A portable drill holds itself to aircraft skin by a collet that enters an existing bolt hole, spreads, and pulls the skin against the drill's foot. Distances are from the foot's front face.

- Hole 7.92 mm; aluminium skins 0.5 to 6 mm thick. The collet must enter and leave freely when closed, and fill the hole when spread.
- Foot bore: 8 mm for the first 9.5 mm, then 10 mm.
- A mandrel runs through the collet. At rest its 7.2 mm head ends 10.3 mm ahead and tapers back, 18 degrees a side, to a 5.5 mm stem. The stem steps down to 5 mm at 7.7 mm behind.
- The mandrel first moves back 1.8 mm to spread the collet, then must carry it back up to 6.9 mm.
- A 7 mm spring and a 10 mm draw bar with a 7.4 mm bore push forward on the collet, 11 mm behind.
- Pull: up to 90 N. It must close by itself on release.
- Yearly need: 1,000.

The collet has to be smaller than the hole on the way in and larger behind the sheet, so it is a sleeve slit into four springy fingers. Closed, the lip is 7.55 mm, 0.37 mm under the hole. The mandrel's 7.2 mm head pushes each finger out about 0.65 mm at the mouth, which takes the lip to about 8.75 mm and the 6.7 mm neck beside it to about 7.87 mm.

The lip's catching side begins 6.85 mm ahead of the foot, enough for a 6 mm skin. It is ramped on both sides, so it neither stubs going in nor hooks coming out.

The slits are 17 mm long and the neck wall 0.5 mm, so the fingers bend easily. The pull itself is small: 90 N over about 5.6 mm² is 16 MPa. Turned alloy steel, hardened to 48 HRC, springs shut again.

Behind the slits, a 9.9 mm flange rests on the step in the foot. A shoulder inside it takes the mandrel's after 1.8 mm.

The model, in CadQuery:

```python
"""Collet. z runs back from its mouth, which at rest is 8.5 mm ahead of the foot's front face."""

import cadquery as cq

LIP_D = 7.55
NECK_D = 6.7
SLIT_W = 2
SLIT_L = 17

# Turned outlines (z, diameter)
COLLET = [
    (0, 6.4),
    (0.8, LIP_D),
    (1.2, LIP_D),
    (1.65, NECK_D),
    (17, NECK_D),
    (17, 7.87),
    (18, 7.87),
    (18, 9.9),
    (19.5, 9.9),
]
COLLET_BORE = [(0, 6), (0.45, 5.7), (18, 5.7), (18, 5.1), (19.5, 5.1)]

collet = (
    cq.Workplane("XZ")
    .polyline([(d / 2, z) for z, d in COLLET + COLLET_BORE[::-1]])
    .close()
    .revolve(360, (0, 0), (0, 1))
)

slit = cq.Workplane("XY").box(2 * LIP_D, SLIT_W, SLIT_L, centered=(True, True, False))
collet = collet.cut(slit).cut(slit.rotate((0, 0, 0), (0, 0, 1), 90))

result = collet
```
